- Joins a DN80 pipe to the removable middle body of a ball valve, backs the seat and closes the gasket's room.
- Datum: the body's end face, on the pipe axis. The body is 138 mm across there.
- Body recess: 127 mm across and 1.5 mm deep for the gasket, then 122 mm. The seat's back lies 3 mm inside the face. The gasket fits round whatever enters the 122 mm bore.
- Ball port: 76 mm.
- Four M12 tie bolts pass outside the body on a 160 mm circle, at 45 degrees to the vertical.
- Pipe: 88.9 mm outside, 77.9 mm inside; weld preparation to ASME B16.25, 37.5 degrees.
- Water, oil or steam to 175 °C, outdoors. 69 bar cold, which loads each bolt with 22 kN.
- 10,000 a year.

The piece has to seal, carry four bolts and be welded, in a metal that stands wet steam. Cast 316 does all three, and investment casting forms the ears, so that only faces, spigot, bores and bevel are machined.

A spigot 121.9 mm across and 3 mm long centres the end in the body and backs the seat; the face round it closes the gasket's room. The flange is 17 mm thick and as wide as the body.

The bolts sit 11 mm outside the body's edge, so each ear bends. It flares at 30 degrees a side to about 42.7 mm at the root and is as thick as the flange, flush with the joint face: 22 kN x 11 mm / (42.7 x 17² / 6) is about 118 MPa, against a yield of 205. In the shell test, 1.5 times the cold pressure loads each bolt with 33 kN and brings the ear to about 176 MPa. Ears 12.5 mm thick would reach about 218 MPa at the cold pressure alone, 6% over the yield, and ears of 14.5 mm about 243 MPa in the shell test. Ears of 17 mm yield at about 38 kN a bolt, as do M12 bolts of A2-70 themselves, so bolt torque must still be controlled. Two flanges of 17 mm in place of 14.5 mm add 5 mm to the bolts' grip, so the tie bolts' designer is asked for M12 x 150 in place of M12 x 145.

The bore runs from 76 to 77.9 mm over an 8 mm taper, leaving no step for dirt. A root face of 1.3 mm remains beside the bevel.

The model, in build123d:

```python
"""Weld end."""

from math import hypot, radians, sin, sqrt, tan
from build123d import *

UP = (Align.CENTER, Align.CENTER, Align.MIN)
CLEAR = {4: 4.5, 5: 5.5, 6: 6.6, 8: 9, 10: 11, 12: 13.5}
PITCH = {3: 0.5, 4: 0.7, 5: 0.8, 6: 1, 8: 1.25, 12: 1.75, 13.16: 1.337, 24: 1.5, 26.44: 1.814}
TAP_DRILL = {3: 2.5, 4: 3.3, 5: 4.2, 6: 5, 8: 6.8, 13.16: 11.8, 26.44: 24.5}
POINT = 140  # drill point
EDGE_BREAK = 0.3  # on cut edges that a hand meets
PORT = 76
BODY_D = 138
SPIGOT_L = 3
SEAT_D = 122
END_L, FLANGE_T, EAR_T, EAR_R, EAR_FLARE = 47.5, 17, 17, 13, radians(30)  # ears flush with the joint face
PIPE_D, PIPE_BORE, WELD_LAND, WELD_BEVEL = 88.9, 77.9, 1.6, 37.5  # butt-weld end DN80 schedule 40, ASME B16.25
TIE_R = 80


def level(z, down=False):
    return Plane((0, 0, z), (1, 0, 0), (0, 0, -1 if down else 1))


def turned(points, axis=Axis.Z, mode=Mode.ADD):
    """Revolves (radius, place along the axis) points."""
    with BuildSketch(Plane.XZ if axis == Axis.Z else Plane.YX) as half:
        with BuildLine():
            Polyline(*points, close=True)
        make_face()
    revolve(half.sketch, axis, mode=mode)


def rounded(corners):
    """An outline from (x, y, corner radius) points."""
    with BuildSketch() as outline:
        with BuildLine():
            Polyline(*[c[:2] for c in corners], close=True)
        make_face()
        for x, y, r in corners:
            if r:
                fillet(outline.vertices().sort_by_distance((x, y, 0))[0], r)
    return outline.sketch


def drill_depth(d, depth):
    return depth + 2 * PITCH[d]


def drilled(places, d, depth, way=(0, 0, -1), tapped=False):
    """Holes that end in a drill's point; a tapped one is drilled deeper than its thread."""
    r, end = (TAP_DRILL[d] / 2, drill_depth(d, depth)) if tapped else (d / 2, depth)
    with BuildPart() as hole:
        turned([(0, 0), (r, 0), (r, end), (0, end + r / tan(radians(POINT / 2)))])
        Cylinder(d / 2, depth, align=UP)
    with Locations(*[Plane(p, z_dir=way) for p in places]):
        add(hole.part, mode=Mode.SUBTRACT)


def grid(dx, dy):
    return [(i * dx / 2, j * dy / 2) for i, j in ((-1, -1), (1, -1), (1, 1), (-1, 1))]


def bolt_circle(d):
    return grid(d / sqrt(2), d / sqrt(2))


def at(points, z):
    return [(x, y, z) for x, y in points]


def weld_end_casting(stock=0):
    spigot, tip, root = SEAT_D / 2 - 0.05 + stock, EAR_R / sin(EAR_FLARE), 55 * tan(EAR_FLARE)
    with BuildPart() as p:
        with BuildSketch(level(FLANGE_T - EAR_T)) as ears:
            Circle(BODY_D / 2 - 0.5)
            with PolarLocations(TIE_R, 4, 45):
                add(rounded([(tip - 55, -root, 0), (tip, 0, EAR_R), (tip - 55, root, 0)]))
            fillet([v for v in ears.vertices() if hypot(v.X, v.Y) < BODY_D / 2 and abs(v.Y) > 1], 8)
            Circle(PIPE_D / 2 + 5, mode=Mode.SUBTRACT)
        extrude(amount=EAR_T)
        fillet([e for face in p.faces().filter_by(Plane.XY) for e in face.outer_wire().edges()], 1.5)
        with BuildSketch(Plane.XZ):  # the spigot, which backs the seat and shuts the gasket in
            add(rounded([(PORT / 2 - stock, -SPIGOT_L - stock, 0), (spigot, -SPIGOT_L - stock, 0),
                         (spigot, -stock, stock), (BODY_D / 2, -stock, 0), (BODY_D / 2, FLANGE_T, 1.5), (PIPE_D / 2, FLANGE_T, 3),
                         (PIPE_D / 2, END_L + stock, 0), (PORT / 2 - stock, END_L + stock, 0)]))
        revolve()
    return p.part


BEVEL_L = ((PIPE_D - PIPE_BORE) / 2 - WELD_LAND) * tan(radians(WELD_BEVEL))
END_TAPER = [(PIPE_BORE / 2 + EDGE_BREAK, END_L), (PIPE_BORE / 2, END_L - EDGE_BREAK), (PIPE_BORE / 2, END_L - 10), (PORT / 2, END_L - 18)]

with BuildPart() as p:
    add(weld_end_casting())
    chamfer(p.edges().group_by(Axis.Z)[0], 0.5)
    turned([(PIPE_BORE / 2 + WELD_LAND, END_L), (PIPE_D / 2, END_L), (PIPE_D / 2, END_L - BEVEL_L)], mode=Mode.SUBTRACT)
    turned(END_TAPER + [(PORT / 2 - 1, END_L)], mode=Mode.SUBTRACT)
    drilled(at(bolt_circle(2 * TIE_R), FLANGE_T), CLEAR[12], EAR_T + 1)

result = p.part
```
